Small steel gears in a servo run on a fixed 2 mm hardened pin. Each end of the pin is held in a glass-filled nylon moulding, which needs something between pin and plastic.

- Holes in the mouldings: 6 mm across, 1.7 and 1.8 mm deep, with 0.8 mm of plastic behind them.
- The pin slides in by hand during assembly and reaches at least 1.65 mm into the piece.
- Worst side load at one end: 390 N, in a rare overload.
- The piece's outer face must stand 0.2 to 0.3 mm proud of the plastic, as the thrust face for a turning gear. At one end the gear is all steel; at the other it is a steel pinion with a brass wheel pressed on, flush with its end.
- It must stay put without glue.
- Greased, indoors.
- Two per servo: 60,000 a year.

The pin alone would press on a strip of nylon 2 mm wide. A 6 mm bush spreads the same 390 N over three times that width, which is the reason for having it.

C360 brass turns quickly from bar, which matters at 60,000 a year, and it makes a good thrust face against a steel gear. At one end it meets mostly the brass wheel, which is a poorer pair, but the gears' straight teeth hardly push along the pin, and the faces are greased. The bush is 2 mm long, so it bottoms in the 1.7 and 1.8 mm holes and stands proud by 0.3 and 0.2 mm.

The outside is 6.04 mm and knurled, pressed into the 6 mm hole, with a 0.3 mm chamfer on the end that goes in first. The bore is 2.01 mm, so the 2 mm pin slides in with little shake. A 0.3 mm lead-in at the outer end guides the pin when the second moulding is lowered over it blind.

The model, in FreeCAD:

```python
"""Pin bush."""

import FreeCAD as App
import Part
from FreeCAD import Vector

LEAD_IN = 0.3
BUSH_BORE = 2.01
BUSH_D = 6
BUSH_L = 2
BUSH_PRESS = 0.04


def lead_in(z, d, way=1, size=LEAD_IN):
    """The cone that chamfers the mouth of a bore, which runs from z upward (way 1) or downward (-1)."""
    return Part.makeCone(d / 2 + size, d / 2, size, Vector(0, 0, z), Vector(0, 0, way))


d = BUSH_D
length = BUSH_L

p = Part.makeCylinder((d + BUSH_PRESS) / 2, length)
p = p.makeChamfer(LEAD_IN, [e for e in p.Edges if abs(e.CenterOfMass.z) < 1e-4])
p = p.cut(Part.makeCylinder(BUSH_BORE / 2, length))
p = p.cut(lead_in(length, BUSH_BORE, -1))

result = p.removeSplitter()
Part.show(result)
```
